A toy owl's left eye stays still while a lid closes over it. Datum: the lids' axis at the head's mid-plane; x toward the owl's left, y to the back, z up, in mm.

- Lid: a ball-shaped shell, inner radius 5.75 about x 5, turning about the x axis. Its front edge moves from 36° above straight ahead to 38° below.
- Face: a ball-shaped pocket of radius 6.8 about the same centre, with an opening 7.5 wide and 8.2 high at x 7.4, z −0.5. The face goes on last, from the front.
- Frame behind: a blind hole along y at x 5, from y 0, 2.8 deep and 1.76 across, with a flat 0.58 above its centre.
- Keep within x 0.5 and 10.7, clear of the right eye and the lids' lever.
- It should shine like an eye, and fingertips will press on it.
- 50,000 a year.

The eye is all surface, so I mould it in polycarbonate from a polished cavity; it takes a high gloss and stands a fingertip's press.

It is a hollow cap of 5.5 mm radius with a 1 mm wall, which leaves 0.25 mm under the lid. Nothing can hold it from the front where the lid passes. Below the lid's lowest edge, with 3° to spare, the cap therefore swells to a skirt of 6.75 mm radius. That lies 0.05 mm inside the face's pocket, and the fitted face keeps the eye in.

Two crossed ribs span the hollow on its diagonals and run on behind it as a 1.8 mm peg, 2.6 mm long, for a light press into the frame. The flat on the peg keeps the skirt at the bottom. The sides are cut off at x 0.8 and 10.4, short of the other eye and the lever.

Thin ribs and an even wall keep the front smooth. A solid post, 3 mm thick on a 1 mm wall, would draw a dimple into the gloss, in plain view; a solid skirt, 2.25 mm thick, would sink too. The ribs are therefore 0.5 mm thick at the cap, half its wall, and their draft thins them to 0.3 mm at the peg's tip. The peg has the outline of a round one with a flat, but is only the cross within it; on the diagonals, two of its arms share the flat. The skirt is hollowed from behind to a 1 mm wall, and a step as thick joins it to the cap.

CAD program (CadQuery, mm):

```python
"""Left eye. A hollow ball cap on two crossed ribs, which run on as its peg. Below the reach of its lid it swells to a skirt, by which the face holds it in.

The origin is the head's pivot: the lids' axis lies at y -10.3, z -1."""

import cadquery as cq
from math import asin, cos, degrees, radians, sin, sqrt

RIB = 1.0
DRAFT = 0.7  # degrees
LIP_PLAY = 0.05
FAR = 60  # past every face of a piece
HEAD_R = 20.4
EYE_X, LID_Y, LID_Z = 5, -10.3, -1
EYE_R, LID_GAP, LID_WALL = 5.5, 0.25, 0.8  # this leaves a land of 0.6 round the eye openings
EYE_SPAN, EYE_RIB, EYE_PEG_D, EYE_PEG_FLAT, EYE_PEG_LONG = (0.8, 10.4), 0.5, 1.8, 0.6, 2.6  # the ribs are half as thick as the cap, lest it sink
LID_R = EYE_R + LID_GAP + LID_WALL
SKIRT_R = LID_R + LID_GAP - LIP_PLAY
LID_EDGE = 144


def polar(centre, radius, angle):
    return centre[0] + radius * cos(radians(angle)), centre[1] + radius * sin(radians(angle))


CRANK_CENTRES = 5.5
CRANK_THROW = 3.3
LID_SWING = 2 * degrees(asin(CRANK_THROW / CRANK_CENTRES))  # 74

centre = (EYE_X, LID_Y, LID_Z)
skirt_start = LID_EDGE + LID_SWING + 3


def slab(left, right, start):
    """A slab between two x, drawn from y start to the front of the head, where it is narrower by its draft."""
    return (
        cq.Workplane("XZ", origin=((left + right) / 2, start, 0))
        .rect(right - left, 2 * FAR)
        .extrude(start + HEAD_R, taper=DRAFT)
    )


def radial_plane(angle):
    """A plane through the lids' axis, with its y side at an angle about that axis."""
    return cq.Plane(origin=centre, xDir=(1, 0, 0), normal=(0, *polar((0, 0), 1, angle + 90)))


def ball_sector(radius, start):
    """A ball's sector about the lids' axis, from an angle to straight down."""
    return (
        cq.Workplane(radial_plane(start))
        .moveTo(radius, 0)
        .threePointArc((0, radius), (-radius, 0))
        .close()
        .revolve(270 - start, (0, 0, 0), (1, 0, 0))
    )


# on the diagonals, where two arms share the peg's flat
ribs_start = LID_Y - EYE_R + RIB / 2
ribs_end = LID_Y + EYE_PEG_LONG + RIB
ribs = cq.Workplane("XY")
for turn in (45, 135):
    ribs = ribs.union(
        cq.Workplane("ZX", origin=(EYE_X, ribs_start, LID_Z))
        .transformed(rotate=(0, 0, turn))
        .rect(2 * SKIRT_R, EYE_RIB)
        .extrude(ribs_end - ribs_start, taper=DRAFT)
    )

# a round peg with a flat on its upper side
half_flat = sqrt((EYE_PEG_D / 2) ** 2 - EYE_PEG_FLAT**2)
peg = (
    cq.Workplane("XZ", origin=centre)
    .moveTo(-half_flat, EYE_PEG_FLAT)
    .threePointArc((0, -EYE_PEG_D / 2), (half_flat, EYE_PEG_FLAT))
    .close()
    .extrude(-EYE_PEG_LONG)
    .faces(">Y")
    .edges()
    .chamfer(0.2)
    .intersect(ribs)
)

# open to the back; it leaves the skirt, and its step to the cap, a wall like the cap's
hollow = (
    cq.Workplane("XZ", origin=centre)
    .sphere(SKIRT_R - RIB)
    .intersect(cq.Workplane(radial_plane(skirt_start)).workplane(offset=RIB).rect(FAR, FAR).extrude(FAR))
    .intersect(slab(EYE_SPAN[0] + RIB, EYE_SPAN[1] - RIB, LID_Y + RIB))
    .union(cq.Workplane("XZ", origin=centre).sphere(EYE_R - RIB))
    .cut(ribs)
)

eye = (
    ball_sector(EYE_R, 90)
    .union(ball_sector(SKIRT_R, skirt_start))
    .intersect(slab(*EYE_SPAN, LID_Y))
    .cut(hollow)
    .union(peg)
)

result = eye
```
